This pin is the hinge of a trolley's handle, and also the cam for its lock. It spans two 4 mm lugs on the deck, 42 over their outer faces. The outer lug has a 10 mm hole with a 90 degree countersink of 12. The inner lug's hole is D-shaped: 10.2 round, with a flat 4.1 from the axis, toward the front.

Between them is the handle's foot, 30 wide, with a 10 mm hole, a 1 mm washer glued to each side and 1 mm of float each way. A 20 mm lock bolt runs down through the foot and has a keyhole round the pin: 10.3 wide at the bottom, where the pin lies while the bolt is up, and above that a 9 mm slot, from 3.85 before the pin's axis to 5.15 behind it. The bolt may drop only while the handle is upright; otherwise the pin's round must hold it up.

The foot loads the pin with 6.1 kN. The pin goes in by hand from outside, where nothing may stick out, and only its inner end can be reached for securing. 800 a year.

Half the load, 3.05 kN, acts 6.5 mm from lug to foot: 20 N m. Where the pin is thinned by its flat, 76 mm³ is left, so it sees about 260 MPa, a little more with the foot at one end of its float. That calls for heat-treated 42CrMo4. It is turned to 9.95, a slip fit.

The flat for the bolt lies 3.5 from the axis, which leaves 8.5 to pass a 9 mm slot. It is 23 long: 20 for the bolt, 1 of float each way and 0.6 of end play.

A second flat at the tip, 4 from the axis, fits the D-shaped hole and keeps the first one facing front. To find it, one turns the pin by a 5 mm hexagon socket in the countersunk head, which lies flush. An E-clip in a 7 mm groove behind the inner lug keeps the pin in.

The part in OpenSCAD (millimetres):

```openscad
// Pivot pin. A slip fit. Its countersunk head, at +z, lies flush in the outer lug; the flat at its tip lies in the keyed lug, and an E-clip behind that keeps it in.

$fn = 96;
eps = 0.01;

LEAD_IN = 0.5;
SOCKET_W = 34;
PIVOT_D = 10;
LUG_T = 4;
PIVOT_L = SOCKET_W + 2 * LUG_T;  // over both lugs; the pin slides into lugs and foot by hand
PIVOT_PLAY = 0.05;
PIVOT_SINK = 12;  // countersink in the outer lug, and the rim of the pin's flush head in it
PIVOT_LAND = 0.2;
PIVOT_HEX = 5;  // by this socket the pin is turned until its flat finds the keyed lug
PIVOT_HEX_DEPTH = 3;
PIVOT_PILOT = 5.1;
PIVOT_PILOT_DEPTH = 4;
CLIP_GROOVE = 7;
CLIP_SLOT = 0.95;
CLIP_PLAY = 0.6;  // the pin's end play, and its length beyond the groove; it stands 3 out of the inner lug
CLIP_COLLAR = 1.5;
CLIP_AT = PIVOT_L / 2 + CLIP_PLAY;  // from the foot's middle
PIVOT_TIP = CLIP_AT + CLIP_SLOT + CLIP_COLLAR;
PIVOT_FLAT = 3.5;  // the flat in the bolt, from the axis; long enough for the foot's float and the pin's end play
PIVOT_FLAT_L = 23;
KEY_FLAT = 4;
KEY_L = 8;

face = PIVOT_L / 2;
r = (PIVOT_D - PIVOT_PLAY) / 2;
groove = CLIP_GROOVE / 2;
head = PIVOT_SINK / 2 - PIVOT_LAND;
floor = face - PIVOT_PILOT_DEPTH;

module hexagon(across) {
    circle(d = across / cos(30), $fn = 6);
}

// Cuts away all beyond a flat on the -y side, from z = low up over a length.
module flat(from_axis, low, length) {
    translate([-PIVOT_D / 2, -from_axis - PIVOT_D, low])
        cube([PIVOT_D, PIVOT_D, length]);
}

module pin() {
    difference() {
        rotate_extrude()
            polygon([
                [0, -PIVOT_TIP],
                [r - LEAD_IN, -PIVOT_TIP],
                [r, LEAD_IN - PIVOT_TIP],
                [r, -CLIP_AT - CLIP_SLOT],
                [groove, -CLIP_AT - CLIP_SLOT],
                [groove, -CLIP_AT],
                [r, -CLIP_AT],
                [r, face - PIVOT_SINK / 2 + r],
                [head, face - PIVOT_LAND],
                [head, face],
                [PIVOT_PILOT / 2, face],
                [PIVOT_PILOT / 2, floor],
                [0, floor - 0.3 * PIVOT_PILOT]
            ]);
        translate([0, 0, face - PIVOT_HEX_DEPTH])
            linear_extrude(PIVOT_HEX_DEPTH + eps)
                hexagon(PIVOT_HEX);
        flat(PIVOT_FLAT, -PIVOT_FLAT_L / 2, PIVOT_FLAT_L);
        flat(KEY_FLAT, -PIVOT_TIP - KEY_L, 2 * KEY_L);
    }
}

pin();
```
